- Links a 6.3 kg hood to the tower behind it; two per machine, 600 a year.
- Datum, mm: hinge axis, hood shut; y forward, z up, x along the axis.
- Fixed steel pin, 4 diameter, on the axis.
- Hood's mounting plate: 3 thick stainless steel, underside at z −8, from y 16 to 48. Screw washers leave 6.5 free on each side of the arm's middle.
- The hood swings 90° upward about the axis.
- The tower's top cover has its underside at z 5 and its front edge at y 7. The arm must pass round that edge.
- Tower slot: x −5.4 to 10, ending 24 behind the axis.
- Load: 250 N on the pin in any direction across it, from gas struts and weight.
- Wiped with ethanol.

The hinge axis lies under the top cover, while the open hood must stand in front of and above it. A straight arm would strike the cover's edge, so this one is a gooseneck: a 9 mm neck drops from the pin to a foot 8 mm high, which runs forward under the hood's plate. Open, the foot stands upright 1 mm in front of the cover. The fillet between neck and foot comes closer, so its radius is only 1 mm. A 2 mm fillet would leave the cover's edge only 2 − √(1.5² + 1²) = 0.2 mm, and the cover can sit 0.2 mm further forward in its screw holes. That would leave 2 − √(1.5² + 1.2²) = 0.08 mm, less than a laser cut strays in 10 mm plate, so the two could touch. The 1 mm fillet leaves 0.5 mm, and 1 − √(0.5² + 0.2²) = 0.46 mm with the cover at its furthest forward.

I cut it from 10 mm stainless plate by laser and weld it to the mounting plate. The 10 mm thickness leaves 1.5 mm to the washers. The eye has a radius of 4.5 mm, 0.5 mm below the cover, and is reamed to 4.06 mm for the pin.

At the plate's edge the foot's middle lies 16 mm forward of the pin and 12 mm below it, so the longest lever is 20 mm. The stress there is 6 x 250 x 20 / (10 x 8²) = 47 MPa, far below yield.

CAD program (CadQuery, mm):

```python
"""Hinge arm; the origin lies on the hinge axis, z up, but y points backward, against the brief's."""

import cadquery as cq

HOOD_BAR_Z = 438
PIVOT = cq.Vector(0, 422, 443)
HINGE_W = 10
LEAF_T = 3
LEAF_Y = (374, 406)
LEAF_Z = HOOD_BAR_Z - LEAF_T

leaf = LEAF_Z - PIVOT.z
end = LEAF_Y[0] + 2 - PIVOT.y
arm = (
    cq.Workplane("YZ")
    .moveTo(end, leaf)
    .lineTo(end, leaf - 8)
    .lineTo(4.5, leaf - 8)
    .lineTo(4.5, 0)
    .threePointArc((0, 4.5), (-4.5, 0))
    .lineTo(-4.5, leaf)
    .close()
    .extrude(HINGE_W / 2, both=True)
)
arm = arm.edges("|X").edges(cq.selectors.NearestToPointSelector((0, 4.5, leaf - 8))).fillet(9)
arm = arm.edges("|X").edges(cq.selectors.NearestToPointSelector((0, -4.5, leaf))).fillet(1)  # small, to clear the top cover's edge
arm = arm.cut(cq.Workplane("YZ").circle(2.03).extrude(HINGE_W / 2, both=True))

result = arm
```
